The battery of our two-wheeled robot needs holding down, and the robot needs weight low and behind its axle or it tips on its face. One piece should do both: at least 50 g. Datum: middle of the axle, x along it, y back, z up.

The pack is 69 long in x and 37 wide, centred at y 30.3, with its top at z 0.3. A foam pad fills the gap above it. The chassis offers two seats at (±40, 28), z 3.0, each with a 1.7 bore. Two posts of the main board, 4.6 across at most, rise at (±40, 38) through the same space. The board's underside is at z 9.

Side walls stand at x ±46.4, and the rear wall leaves room to y 48. In a fall the pack pushes up with about 150 N. Indoor use, 5,000 a year.

A moulded strap would hold the pack but weigh only a few grams, so the 50 g decide for steel. Flat bar of 25.4 x 3.175 is a stock size. Sawn to 90 mm, it weighs 7.1 cm3 x 7.85 = 56 g and needs no tool beyond a drill jig.

It lies flat on the two seats. Holes of 2.4 take its screws, and holes of 4.8, 10 mm further back, let the board's posts pass. The top is at z 6.2, which leaves 2.8 under the board for the screw heads.

Taken as a point load in the middle of the 80 mm span, 150 N gives 3000 N mm / 42.7 mm3 = 70 MPa, well under the steel's 235. Tumbling takes the burrs off, since leads and a battery sleeve lie near, and zinc plating keeps rust away.

The model, in build123d:

```python
"""Battery strap. Steel, for its weight: low and behind the axle, it keeps the robot on its caster.

The origin is the middle of the strap's underside, which lies at (0, 33, 3.0) from the middle of the axle; the axes run the same way."""

from build123d import *

STRAP, STRAP_T, STRAP_MID = (90, 25.4), 3.175, 33  # flat bar 1 x 1/8 inch
STRAP_X, STRAP_Y, STRAP_POST_Y, STRAP_HOLES = 40, 28, 38, (2.4, 4.8)  # its screws, and the main board's posts that pass through it

with BuildPart() as strap:
    with BuildSketch():
        Rectangle(*STRAP)
        for y, d in zip((STRAP_Y, STRAP_POST_Y), STRAP_HOLES):
            with Locations((-STRAP_X, y - STRAP_MID), (STRAP_X, y - STRAP_MID)):
                Circle(d / 2, mode=Mode.SUBTRACT)
    extrude(amount=STRAP_T)

result = strap.part
```
